- Job: end the turning of a heavy robot's turret just past 180° each way. The turret's dog pushes the part over from one side of a pocket to the other, then is stopped by it.
- Datum: the pivot, a 16 mm spring pin, level and pointing at the turret's axis 338 mm away.
- Pocket in the iron base: 44 mm wide along the pivot, floor 24 mm below it, lip 73 mm above it. Its two walls lean 22° to either side and pass 20 mm from the pivot's axis.
- Dog: underside 128 mm above the pivot. The rest of the turret passes 170 mm above it.
- Load: 9,880 N m of turret torque without lasting harm. In an overrun the part may be spoilt, but dog and pocket bear only 150 kN.
- Open to dust and workshop air; 3,000 a year.

This part has two duties: hold 9,880 / 0.338 = 29 kN, and give way before 150 kN. A plain 40 mm round bar of S355 does both. It fills the space between pivot and wall, so it lies along the wall when it leans.

Measured along the leaning bar, the dog's edge pushes 43 mm beyond the pocket's lip. At 29 kN the bending stress is 29,000 × 43 / 6,280 = 200 MPa, below yield. The section turns fully plastic at about 85 kN, so the bar bends and is replaced. A hardened pin would pass the blow on to the castings.

The bar is sawn to 180 mm. It reaches 164 mm above the pivot, which gives the dog some 31 mm of overlap when it leans. The heel is only 16 mm long, so its corner clears the pocket's floor. A 16.5 mm cross hole leaves 0.5 mm of play to tip freely. Blackening is enough against rust.

The model, in build123d:

```python
"""Stop pin."""

import math
from typing import NamedTuple
from build123d import *

X, Y, Z = Vector(1, 0, 0), Vector(0, 1, 0), Vector(0, 0, 1)
CENTRE = [(0, 0)]
UP = (Align.CENTER, Align.CENTER, Align.MIN)


def facing(at, out):
    """A plane through at, with its normal along out."""
    return Plane(at, Y if abs(out.X) > 0.9 else X, out)


class Holes(NamedTuple):
    """Holes drilled from a face; with a pitch they are tapped to that depth."""
    name: str
    plane: Plane
    points: list
    d: float
    depth: float
    pitch: float = 0
    through: bool = False
    reamed: bool = False
    point: float = 140


class Seat(NamedTuple):
    """A round milled face or bore: plane is its floor, cored what is open before the cut, spigot what is left standing. A fit has a lead-in."""
    name: str
    plane: Plane
    d: float
    height: float
    cored: float = 0
    fit: bool = False
    points: list = CENTRE
    spigot: float = 0


class Groove(NamedTuple):
    """What a disc cutter takes from plane upward: a circlip groove in a bore, or the back of a flange from its rim in to d."""
    name: str
    plane: Plane
    d: float
    width: float
    depth: float
    rim: float = 0


class Ramp(NamedTuple):
    """The lead-in for a seal's lip, round the end of a shaft that ends on plane."""
    name: str
    plane: Plane
    d: float


class Mark(NamedTuple):
    """A zero mark: a V-groove along the plane's x."""
    name: str
    plane: Plane
    length: float
    depth: float = 1


class Bearing(NamedTuple):
    name: str
    bore: float
    d: float
    width: float

    @property
    def journal(self):
        return self.bore + JOURNAL_FIT

    @property
    def housing(self):
        return self.d - HOUSING_FIT

    @property
    def on_hub(self):
        return self.bore + HUB_JOURNAL_FIT

    @property
    def in_gear(self):
        return self.d - JOURNAL_FIT


JOURNAL_FIT, HOUSING_FIT = 0.012, 0.004  # a bearing's turning ring, k5 or N6, and its standing ring, K6
HUB_JOURNAL_FIT = 0.008  # how much larger than a bearing's bore its seat on a gear's hub is
LEAD_IN = 0.8
SEAL_LEAD_IN, SEAL_RAMP = 2, 30  # a shaft's end that has to pass a lip: how much smaller it starts, a side, and at what angle
RAMP_LENGTH = SEAL_LEAD_IN / math.tan(math.radians(SEAL_RAMP))
STOP_PIVOT = Bearing("ISO 8752", 10, 16, 70)
STOP_PIN = (40, -16, 164)  # diameter, and its ends from the pivot


def outline(corners, mode=Mode.ADD):
    """Adds a polygon of corners (u, v) or (u, v, radius) to the open sketch."""
    with BuildSketch() as shape:
        points = [c[:2] for c in corners]
        turning = sum(a[0] * b[1] - a[1] * b[0] for a, b in zip(points, points[1:] + points[:1]))
        Polygon(*(points if turning > 0 else points[::-1]), align=None)
        for corner in corners:
            if len(corner) > 2:
                fillet(shape.vertices().sort_by_distance(corner[:2])[0], corner[2])
    add(shape.sketch, mode=mode)


def sketch(corners=None, discs=()):
    """A polygon joined with discs (middle, diameter)."""
    with BuildSketch() as shape:
        if corners:
            outline(corners)
        for middle, d in discs:
            with Locations(middle):
                Circle(d / 2)
    return shape.sketch


def oblong(size, radius, middle=(0, 0)):
    with BuildSketch() as shape:
        with Locations(middle):
            RectangleRounded(*size, radius)
    return shape.sketch


def slab(shape, plane, depth, taper=0, edge=0, mode=Mode.ADD):
    """Extrudes a sketch from plane, with draft, and rounds its far edge."""
    with BuildPart() as prism:
        extrude(shape, abs(depth), Z, taper=taper)
        if edge:
            fillet(prism.faces().sort_by(Axis.Z)[-1].edges(), edge)
    add(plane * (prism.part if depth > 0 else prism.part.mirror(Plane.XY)), mode=mode)


def turned(profile, plane=Plane.XY, mode=Mode.ADD, arc=360):
    """Revolves corners (radius, height) about the plane's normal."""
    revolve(Plane(plane.origin, plane.x_dir, -plane.y_dir) * sketch(profile), Axis(plane.origin, plane.z_dir), arc, mode=mode)


def rod(d, start, end, plane=Plane.XY, points=CENTRE, mode=Mode.ADD):
    """Cylinders along the plane's normal."""
    with Locations(plane.offset(min(start, end))), Locations(*points):
        Cylinder(d / 2, abs(end - start), align=UP, mode=mode)


def tube(bore, d, start, end, plane=Plane.XY, mode=Mode.ADD):
    turned([(bore / 2, start), (d / 2, start), (d / 2, end), (bore / 2, end)], plane, mode)


def tap_drill(holes):
    """The drill that goes before the tap or the reamer."""
    return round(holes.d - holes.pitch + 0.01, 1) if holes.pitch else holes.d - holes.reamed * (0.3 if holes.d <= 13 else 0.5)


def drill_depth(holes):
    """How deep the drill's full diameter goes."""
    return holes.depth + (0.5 if holes.through else 3 * holes.pitch + 2 * holes.reamed)


def machine(cuts):
    """Takes the drilled and milled features off the open part."""
    tools = []
    for cut in cuts:
        with BuildPart() as tool:
            if isinstance(cut, Holes):
                r, deep = tap_drill(cut) / 2, drill_depth(cut)
                opened = [] if r == cut.d / 2 else [(cut.d / 2, -deep)] if cut.through else [(cut.d / 2, -cut.depth), (r, -cut.depth)]
                turned([(0, 0.5), (cut.d / 2, 0.5), *opened, (r, -deep), (0, -deep - r / math.tan(math.radians(cut.point / 2)))])
            elif isinstance(cut, Seat):
                r, top = cut.d / 2, cut.height
                wall = [(r, top - LEAD_IN), (r + LEAD_IN, top)] if cut.fit and not cut.spigot else [(r, top)]
                spigot = [(cut.spigot / 2 - LEAD_IN, top), (cut.spigot / 2, top - LEAD_IN)] if cut.fit and cut.spigot else [(cut.spigot / 2, top)]
                turned([(cut.spigot / 2, 0), (r, 0), *wall, *spigot])
            elif isinstance(cut, Groove):
                tube(*((cut.d, cut.rim + 10) if cut.rim else (0, cut.d)), 0, cut.width)
            elif isinstance(cut, Ramp):
                turned([(cut.d / 2 - SEAL_LEAD_IN, 0), (cut.d / 2 + SEAL_LEAD_IN, -2 * RAMP_LENGTH), (cut.d / 2 + SEAL_LEAD_IN, 0)])
            elif isinstance(cut, Mark):
                slab(sketch([(0, -cut.depth), (cut.depth + 2, 2), (-cut.depth - 2, 2)]), Plane.YZ.offset(-cut.length / 2), cut.length)
            else:
                slab(oblong((cut.length, cut.width), cut.cutter / 2), Plane.XY, cut.height)
        tools += [cut.plane * Pos(*point) * tool.part for point in getattr(cut, "points", CENTRE)]
    if tools:
        add(tools, mode=Mode.SUBTRACT)


STOP_PIN_HOLE = Holes("pivot hole", facing((STOP_PIN[0] / 2, 0, 0), X), CENTRE, STOP_PIVOT.d + 0.5, STOP_PIN[0], through=True)

with BuildPart() as pin:
    rod(*STOP_PIN)
    machine([STOP_PIN_HOLE])

result = pin.part
```
